This part holds a lift motor on top of a drone's 50 mm carbon arm tube, and a spray nozzle below it. The datum is where the rotor's axis crosses the tube's; x runs outward. The motor's flat base, 116 mm across, sits 33 mm above the datum and has M4 threads at x = ±25, y = ±33. The nozzle's 54 mm head sits 47 mm below, with M3 screws at x = ±15, y = ±13, and its hose comes down the middle in a 16 mm sleeve. The tube ends at x = 45, where a lamp needs an M3 thread at y = 4, z = -37. The tube has a 4.1 mm hole on each side at x = 0. The rotor lifts with 320 N and turns with up to 15 N m, and it must stay upright on the round tube. It is wet with spray in use. Yearly need: 2,400.

Pad, ring and feet have the same section all along the tube, so I take a 90 mm slice of 6061-T6 extrusion and add only holes, windows and a slit. It is anodised after cutting, because bare aluminium on a carbon tube corrodes quickly in the spray.

The ring is 57 mm outside and bored 50.1 mm. A 2 mm slit runs down between two ears, and three M4 screws draw it shut on the tube. A clamp alone could creep round a smooth tube, so an M4 screw on each side stands in the tube's own holes and keeps the rotor upright.

The motor pad is 78 mm wide and 5 mm thick. Its screws stand 17 mm outside the web, and 160 N on each side bends the pad with only about 7 MPa. The ears end in a 38 mm wide foot for the nozzle, with a 16 mm hole for the hose. Two slots and three small holes cross each side of the ring.

The model, in CadQuery:

```python
"""Motor mount."""

import cadquery as cq

CORNERS = {"front right": (1, 1), "front left": (-1, 1), "rear left": (-1, -1), "rear right": (1, -1)}
PITCH = {3: 0.5, 4: 0.7, 5: 0.8, 6: 1, 8: 1.25}  # ISO 261 coarse threads
CLEAR = {3: 3.4, 4: 4.5, 5: 5.5, 8: 8.5}  # their clearance holes
TUBE_D = 50
MOUNT_L, MOUNT_D, MOUNT_TOP, MOUNT_PAD = 90, 57, 33, (78, 5)
MOUNT_EAR, MOUNT_SLIT, MOUNT_FOOT, MOUNT_BOTTOM = 7, 2, (38, 6), -47
MOUNT_WINDOWS, MOUNT_WINDOW = (-17, 17), (7, 32)
CLAMP_X, CLAMP_Z, HOSE_WAY = (13, -13, -39), -35, 16
MOUNT_HOLES, MOUNT_HOLE = (31, 8, -8), 3
MOUNT_BORE = TUBE_D + 0.1
MOUNT_LEAD_IN = 0.5
MOTOR_SCREWS, NOZZLE_SCREWS, LAMP_SCREW, LAMP_TAP = (25, 33), (15, 13), (4, -37), 7


def four(x, y):
    return [(sx * x, sy * y) for sx, sy in CORNERS.values()]


def both_sides(points):
    """The right half of an outline, completed by its mirror image."""
    return [*points, *[(-x, y) for x, y in reversed(points)]]


def blind_thread(plane, d, depth):
    """A tapped hole, drilled three pitches deeper than the thread."""
    thread = plane.circle(d / 2).extrude(-depth)
    drill = plane.circle((d - PITCH[d]) / 2).extrude(-(depth + 3 * PITCH[d]))
    return thread.union(drill)


def make_extrusion():
    """The extrusion, across the arm: pad, ring, ears and feet."""
    foot_top, pad_under = MOUNT_BOTTOM + MOUNT_FOOT[1], MOUNT_TOP - MOUNT_PAD[1]
    end = cq.Workplane("YZ", origin=(-MOUNT_L / 2, 0, 0))
    profile = both_sides([
        (MOUNT_FOOT[0] / 2, MOUNT_BOTTOM), (MOUNT_FOOT[0] / 2, foot_top),
        (MOUNT_EAR, foot_top), (MOUNT_EAR, 0), (16, 0), (16, pad_under),
        (MOUNT_PAD[0] / 2, pad_under), (MOUNT_PAD[0] / 2, MOUNT_TOP),
    ])
    body = end.polyline(profile).close().extrude(MOUNT_L)
    # feet and pad rim, then the corners under the pad
    body = body.edges("|X").filter(lambda e: e.Center().z < -1 or abs(e.Center().y) > 20).fillet(1)
    body = body.edges("|X").filter(lambda e: e.Center().z > 1 and abs(e.Center().y) < 20).fillet(2)
    return body.union(end.circle(MOUNT_D / 2).extrude(MOUNT_L))


def make_motor_mount():
    """A slit clamp for the 50 mm tube, with the motor on top and the nozzle under its ears."""
    bore = (
        cq.Workplane("XY")
        .polyline([
            (-MOUNT_L / 2, 0),
            (-MOUNT_L / 2, MOUNT_BORE / 2 + MOUNT_LEAD_IN),
            (MOUNT_LEAD_IN - MOUNT_L / 2, MOUNT_BORE / 2),
            (MOUNT_L / 2, MOUNT_BORE / 2),
            (MOUNT_L / 2, 0),
        ])
        .close()
        .revolve(360, (0, 0, 0), (1, 0, 0))
    )
    mount = make_extrusion().cut(bore)

    # through both walls of the ring
    middle = cq.Workplane("XZ")
    mount = mount.cut(middle.circle(4 / 2).extrude(MOUNT_D, both=True))
    mount = mount.cut(
        middle.pushPoints([(x, 0) for x in MOUNT_HOLES]).circle(MOUNT_HOLE / 2).extrude(MOUNT_D, both=True)
    )
    mount = mount.cut(
        cq.Workplane("XY", origin=(0, 0, MOUNT_BOTTOM / 2)).box(MOUNT_L, MOUNT_SLIT, -MOUNT_BOTTOM)
    )
    mount = mount.cut(
        middle.pushPoints([(x, 0) for x in MOUNT_WINDOWS])
        .slot2D(MOUNT_WINDOW[1], MOUNT_WINDOW[0], 90)
        .extrude(MOUNT_D, both=True)
    )

    # clamp screws: heads on the +y ear, threads in the -y ear
    clamps = [(x, CLAMP_Z) for x in CLAMP_X]
    mount = mount.cut(middle.pushPoints(clamps).circle(CLEAR[4] / 2).extrude(-MOUNT_EAR))
    mount = mount.cut(middle.pushPoints(clamps).circle(4 / 2).extrude(MOUNT_EAR))

    bottom = cq.Workplane("XY", origin=(0, 0, MOUNT_BOTTOM))
    mount = mount.cut(bottom.circle(HOSE_WAY / 2).extrude(-MOUNT_BOTTOM))
    mount = mount.cut(bottom.pushPoints(four(*NOZZLE_SCREWS)).circle(3 / 2).extrude(MOUNT_FOOT[1]))

    top = cq.Workplane("XY", origin=(0, 0, MOUNT_TOP))
    mount = mount.cut(top.pushPoints(four(*MOTOR_SCREWS)).circle(CLEAR[4] / 2).extrude(-MOUNT_PAD[1]))

    lamp = cq.Workplane("YZ", origin=(MOUNT_L / 2, *LAMP_SCREW))
    return mount.cut(blind_thread(lamp, 3, LAMP_TAP))


result = make_motor_mount()
```
